This is the body of a small aiming telescope that pivots in a bracket. Datum: the front of the bracket's lip; distances run backward.

The lip is 2.5 mm thick, with a 30.6 mm hole. Behind it an O-ring, 30 x 2 mm, needs a space 2.4 mm long and something to bear against. The sleeve behind is 33.4 mm inside at its narrowest, and the tube goes in from the rear. At 40 mm three M3 screws press inward, up to 80 N each, to aim it.

In front, a lens shade with a 30.2 mm bore fits over the tube from −24 to −0.7 mm. At the rear an eyepiece with an M26 x 0.75 spigot, 11 mm long, screws in until its shoulder stops at 100 mm. Light converges from a 23 mm opening at about −34 mm to a crosshair at about 90 mm, and stray light should be cut. Dewy evenings; 50,000 a year.

A black ABS moulding can carry all the steps and needs no paint. It is 124 mm long and 30 mm outside, which suits the O-ring and leaves 0.1 mm a side for gluing the shade.

A bead 32.4 mm across stands 4.9 mm behind the datum. It traps the O-ring against the lip, and still passes the 33.4 mm sleeve from the rear.

An inner ring with a 17 mm opening sits at the aiming screws. It does two jobs: it stops stray light, and it backs the 2.3 mm wall against the screws. The two mould cores also meet there, so each drafts away toward its own end.

The last 8 mm widen to 34 mm outside, which thickens the wall round most of the eyepiece's thread. That M26 x 0.75 thread is 12 mm deep, 1 mm more than the spigot, so the eyepiece can reach its shoulder. It is cut after moulding.

CAD program (CadQuery, mm):

```python
"""Finder tube. Its front end is at z = 0, 24 mm ahead of the datum, and z runs backward.

The _AT values and FINDER_END count from another zero, 258 mm ahead of the datum.
"""

import cadquery as cq
from math import radians, tan

DRAFT = 0.6
K = tan(radians(DRAFT))
FINDER_R = 15
FINDER_TUBE_AT = 234
FINDER_RING_AT = 350
FINDER_END = 358
FINDER_STOP = 64  # along the tube
OCULAR_THREAD = 26
OCULAR_PITCH = 0.75
OCULAR_SPIGOT = 11
STUD_AT = 241
SLEEVE_Y = (17, 25, 51, 63, 69)
SLEEVE_LIP = 2.5
AIM_GLAND = 2.4

end, collar, stop, bore = FINDER_END - FINDER_TUBE_AT, FINDER_RING_AT - FINDER_TUBE_AT, FINDER_STOP, FINDER_R - 1.6
thread, root = OCULAR_THREAD / 2, OCULAR_THREAD / 2 - 0.55 * OCULAR_PITCH
bead = STUD_AT + SLEEVE_Y[0] + SLEEVE_LIP + AIM_GLAND - FINDER_TUBE_AT  # the O-ring and the bracket's lip lie between bead and shade
outside = [(FINDER_R, 0), (FINDER_R, bead - 0.05), (FINDER_R + 1.2, bead), (FINDER_R + 1.2, bead + 1.5), (FINDER_R, bead + 3),
           (FINDER_R, collar - 0.3), (FINDER_R + 2, collar), (FINDER_R + 2, end)]
inside = [(thread, end), (thread, end - OCULAR_SPIGOT - 1), (root, end - OCULAR_SPIGOT - 1),
          (root - K * (collar - stop), stop + 1.5), (8.6, stop + 1.5), (8.5, stop), (bore - K * stop, stop)]

widest = cq.selectors.RadiusNthSelector(-1)

result = (
    cq.Workplane("XZ")
    .polyline([(bore, 0), *outside, *inside])
    .close()
    .revolve(360, (0, 0, 0), (0, 1, 0))
    .faces("<Z").edges(widest).fillet(0.4)
    .edges(widest).fillet(0.6)
)
```
